Each front wheel of a workshop crane turns on a needle bearing. We need the part that the needles run on.

- Bearing: drawn-cup needle roller, 25 mm across the needles, 38 mm long, centred in the wheel.
- The wheel sits between two fork cheeks 66 mm apart, inside to inside; its hub is 64 mm long.
- An M16 bolt through both cheeks clamps the assembly. The part must stand still while the wheel turns.
- Load: about 11 kN per wheel, rolling slowly on concrete, with shocks from joints and grit.
- The bearing is already in the wheel when this part is pushed through it.
- Two per crane, 4,000 a year.

The needles run directly on this part, so it has to be a bearing race: 100Cr6, turned, hardened to 60 HRC and ground outside to 24.96 mm, which leaves 0.04 mm of running play.

It is 66 mm long, the full gap between the cheeks. The bolt clamps the cheeks onto its ends, so it can't turn, and the 64 mm hub keeps 2 mm of side play. A shorter bush would let the cheeks pinch the hub.

The 16.5 mm bore clears the M16 bolt and leaves a 4.2 mm wall. Taken alone between the cheeks, with 11 kN spread over the bearing's 38 mm, the bush bends at about 105 MPa.

A 0.8 mm chamfer on both outer edges helps it enter past the needles.

The model, in OpenSCAD:

```openscad
// Axle bush.

$fn = 96;

CHEEK_GAP = 66;
BEARING_ID = 25;
BUSH_BORE = 16.5;
BUSH_PLAY = 0.04;
CHAMFER = 0.8;

module bush() {
    r_out = (BEARING_ID - BUSH_PLAY) / 2;
    r_in = BUSH_BORE / 2;

    rotate_extrude()
        polygon([
            [r_in, 0],
            [r_out - CHAMFER, 0],
            [r_out, CHAMFER],
            [r_out, CHEEK_GAP - CHAMFER],
            [r_out - CHAMFER, CHEEK_GAP],
            [r_in, CHEEK_GAP]
        ]);
}

bush();
```
